Please design the pinion that passes the drive from the first wheel of a gearbox to the second. It turns on a fixed 2.0 mm hardened pin, at about 2,900 rpm in grease. With heights from the gear deck: the first wheel has a bore of 2.75 mm, lies between 0.25 and 1.35, and must be fixed to this part. The driven wheel has 49 teeth, module 0.3, shifted in by 0.4, at 9.0 mm centres, with its face from 1.7 to 3.2. The next gear on the same pin starts at 3.5. This part rests on the deck. The torque at stall is 49 N mm. Yearly need: 1,500.

Centres of 9.0 mm and a 49-tooth wheel leave 11 teeth for the pinion. Shifted out by 0.4, its root is 2.79 mm across. That leaves 0.37 mm of wall over a 2.05 mm bore; ten teeth would leave 0.22.

The tooth force at stall is 49 / 1.65 = 30 N, or about 220 MPa at the root over the 1.5 mm face. The part is 42CrMo4, turned, hobbed, hardened and ground.

A 2.77 mm hub points down and presses into the wheel with 0.02 mm of interference. It is just smaller than the tooth root, so the hob can run out over it. It projects 0.2 mm below the wheel as a thrust face, so the wheel never rubs on the deck. The whole gear is 3.4 mm high and has 0.05 mm of play at each end. Bore chamfers are only 0.1 mm, because the wall is thin.

The model, in build123d:

```python
"""First pinion. z = 0 is the lower end of the teeth, 1.35 mm above the gear deck; the hub points down from there."""

import math
from collections import namedtuple
from build123d import *

GEAR_DECK = 26.0
Gear = namedtuple("Gear", "module teeth shift z0 z1 backlash", defaults=[0.02])
SHIFT = 0.4
TIP_CUT = 0.1
PRESSURE_ANGLE = 20.0
FIRST_WHEEL = Gear(0.3, 46, -SHIFT, 26.25, 27.35)
FIRST_PINION = Gear(0.3, 11, SHIFT, FIRST_WHEEL.z1, 29.45)
FIRST_HUB_D = 2.75
FIRST_PRESS = 0.02
FINE_BREAK = 0.1
HUB_LEAD = 0.2
PIN_BORE = 2.05
END_PIN_L = 10.0
END_PLAY = 0.05
FIRST_HUB_END = GEAR_DECK + END_PLAY
UNDERSIDE = Plane.XY.rotated((180, 0, 0))


def level(z):
    return Plane.XY.offset(z)


def polar(r, angle):
    return r * math.cos(angle), r * math.sin(angle)


def tip_d(gear):
    return gear.module * (gear.teeth + 2 + 2 * gear.shift - 2 * TIP_CUT * (gear.shift > 0))


def teeth(gear):
    """The outline of an involute spur gear with rounded roots, and a tooth on +x."""
    alpha, pitch, pitch_r = math.radians(PRESSURE_ANGLE), 2 * math.pi / gear.teeth, gear.module * gear.teeth / 2
    base_r, tip_r = pitch_r * math.cos(alpha), tip_d(gear) / 2
    root_r = pitch_r + (gear.shift - 1.25) * gear.module
    foot_r = max(base_r, root_r + 0.25 * gear.module)
    thickness = gear.module * (math.pi / 2 + 2 * gear.shift * math.tan(alpha)) - gear.backlash

    def flank(r, tooth, side):
        roll = math.acos(base_r / r)
        return polar(r, tooth * pitch + side * (thickness / (2 * pitch_r) + math.tan(alpha) - alpha - math.tan(roll) + roll))

    arcs = []
    for k in range(gear.teeth):
        arcs += [[flank(r, k, side) for r in (foot_r, (foot_r + tip_r) / 2, tip_r)[::-side]] for side in (-1, 1)]
        arcs += [[flank(tip_r, k, side) for side in (-1, 0, 1)], [flank(foot_r, k, 1), polar(root_r, (k + 0.5) * pitch), flank(foot_r, k + 1, -1)]]
    return Face(Wire([Edge.make_three_point_arc(*arc) for arc in arcs]))


def turned(*corners):
    """A half section from (diameter, z) corners, to be revolved about z."""
    return Face(Wire.make_polygon([(d / 2, 0, z) for d, z in corners]))


def width(gear):
    return gear.z1 - gear.z0


gear = FIRST_PINION
d = FIRST_HUB_D + FIRST_PRESS
hub_end = FIRST_HUB_END
lead_in = FINE_BREAK

root, way = (0, -1) if hub_end < gear.z0 else (width(gear), 1)
end = hub_end - gear.z0
with BuildPart() as body:
    extrude(teeth(gear), amount=width(gear))
    revolve(turned((0, root), (d, root), (d, end - way * HUB_LEAD), (d - HUB_LEAD, end), (0, end)), Axis.Z)
    with Locations(level(max(end, width(gear))), UNDERSIDE.offset(-min(end, 0))):
        CounterSinkHole(PIN_BORE / 2, PIN_BORE / 2 + lead_in, END_PIN_L, 90)

result = body.part
```
